Between the two wheels on each side of a tracked pool robot is an open space that must be closed, so that leaves and fingers stay out of the track. Take the middle between the wheel axes as datum, and heights outward from two mounting posts that stand 45 mm above and below it. The posts are hollow, with 3.9 mm screw holes reached from the robot's inside.

The wheel axes are 95 mm to either side, and their turning covers are 73.7 mm in radius at the widest. The belt's straight runs have their inner faces 74 mm above and below the datum and reach 8 mm outward of the posts. The belt's teeth come in to 71.5 mm but end at 4 mm. The panel meets sun, chlorine and knocks from pool walls. We make 40,000 a year.

The moving neighbours draw the outline. Two arcs of 75 mm radius about the wheel axes leave 1.3 mm to the covers and a waist of 40 mm; top and bottom edges lie 71 mm from the middle, 3 mm inside the belt. The skirt starts 6 mm outward of the posts, 2 mm beyond the ends of the belt's teeth, so a tooth cannot rub on it.

The panel reaches 68 mm to either side, to keep fingers from where the belt meets the wheel. If it stopped at 58 mm, each corner would leave an opening between belt and cover that passes a 7.7 mm round, enough for a small child's finger. At 65 mm it would pass 5.4 mm, but 6.4 mm whenever one of the four notches in the cover's edge goes by, where the cover is only 72.5 mm in radius. At 68 mm the openings pass 4.5 mm, and 5.5 mm at a notch, less than the 5.6 mm test finger for small children. That last margin is thin, so the first mouldings are to be tried with the test finger, with the belt on. The ends are now 1 mm wide; further out they would run to a knife edge.

The face bows from 10.5 mm at its upper and lower edges to 15 mm in the middle, which stiffens it against knocks. It is 2.8 mm thick, the skirt about 2.2 mm; the narrow corners are solid, up to 3.6 mm thick. A shallow bevel follows each arc.

Two 7 mm bosses reach down to the posts and are cored for 3.5 mm screws from inside, so the outer face has no holes. The whole is one ASA moulding, parted on the rim of the skirt, without slides.

The part in build123d (millimetres):

```python
"""Infill panel. Drawn with z outward from the robot's middle, x forward and y up from the axles."""

import math
from build123d import *

SUB, CUT_TO = Mode.SUBTRACT, Mode.INTERSECT
DRAFT = 1
WHEEL_Y = 95
PANEL_H, PANEL_EDGE_X, PANEL_TOP_X, PANEL_R, PANEL_END, PANEL_T = 71, 188.5, 193, 75, 68, 2.5  # the ends keep a small child's finger from belt and wheel
PANEL_BEVEL_W, PANEL_BEVEL_H = 9, 1.2
PANEL_LOW_X, PANEL_POST_X, PANEL_POST_Z = 184, 178, 45  # the skirt ends outboard of the track's teeth


def taper_pin(at, way, d, length, draft=DRAFT):
    """A round boss or core pin that narrows from its root."""
    return Solid.make_cone(d / 2, d / 2 - length * math.tan(math.radians(draft)), length, Plane(at, z_dir=way))


def pilot(at, way, screw, depth):
    """The cored hole for a thread-forming screw."""
    return taper_pin(at, way, 0.8 * screw, depth, 0.5)


def between(*outlines):
    """A solid with straight flanks from each outline to the next."""
    return Solid.make_loft([o.faces()[0].outer_wire() if o.faces() else o for o in outlines], ruled=True)


def corners(points):
    return Wire.make_polygon([Vector(p) for p in points])


def polar(r, degrees, z=0):
    return Vector(r * math.cos(math.radians(degrees)), r * math.sin(math.radians(degrees)), z)


def both_sides(*shapes):
    return [*shapes, *(s.mirror(Plane.YZ) for s in shapes)]


def panel_bow(drop):
    """All that lies under the infill panel's bowed face."""
    with BuildSketch(Plane.YZ.offset(-70)) as side:
        with BuildLine():
            ThreePointArc((-PANEL_H - 1, PANEL_EDGE_X - drop), (0, PANEL_TOP_X - drop), (PANEL_H + 1, PANEL_EDGE_X - drop))
            Polyline((PANEL_H + 1, PANEL_EDGE_X - drop), (PANEL_H + 1, 150), (-PANEL_H - 1, 150), (-PANEL_H - 1, PANEL_EDGE_X - drop))
        make_face()
    return Solid.extrude(side.sketch.face(), (140, 0, 0))


def panel_outline(z, inset):
    with BuildSketch(Plane.XY.offset(z)) as outline:
        Rectangle(2 * (PANEL_END - inset), 2 * (PANEL_H - inset))
        with Locations((-WHEEL_Y, 0), (WHEEL_Y, 0)):
            Circle(PANEL_R + inset, mode=SUB)
    return outline.sketch


def panel_bevel():
    """The facet along the front wheel's arc; it follows the bow."""
    def section(angle):
        bow = lambda p: PANEL_TOP_X - (PANEL_TOP_X - PANEL_EDGE_X) * (p.Y / (PANEL_H + 1)) ** 2
        low, high = (polar(PANEL_R + f * PANEL_BEVEL_W, angle) + (WHEEL_Y, 0, 0) for f in (-0.2, 1.2))
        return corners([low + (0, 0, bow(low) - 1.2 * PANEL_BEVEL_H), high + (0, 0, bow(high) + 0.2 * PANEL_BEVEL_H), high + (0, 0, 200), low + (0, 0, 200)])
    return Solid.make_loft([section(angle) for angle in range(110, 251, 14)])


def panel_room(wall):
    return between(panel_outline(PANEL_LOW_X, wall - 0.3), panel_outline(PANEL_TOP_X, wall - 0.1)) & panel_bow(wall + 0.3)


with BuildPart() as panel:
    add(between(panel_outline(PANEL_LOW_X, 0), panel_outline(PANEL_TOP_X + 1, 0.2)))
    add(panel_bow(0), mode=CUT_TO)
    add(both_sides(panel_bevel()), mode=SUB)
    add(panel_room(PANEL_T), mode=SUB)
    for y in (-PANEL_POST_Z, PANEL_POST_Z):
        add(taper_pin((0, y, PANEL_POST_X), (0, 0, 1), 7, 11.6, -0.5))
        add(pilot((0, y, PANEL_POST_X), (0, 0, 1), 3.5, 11.2), mode=SUB)

result = panel.part
```
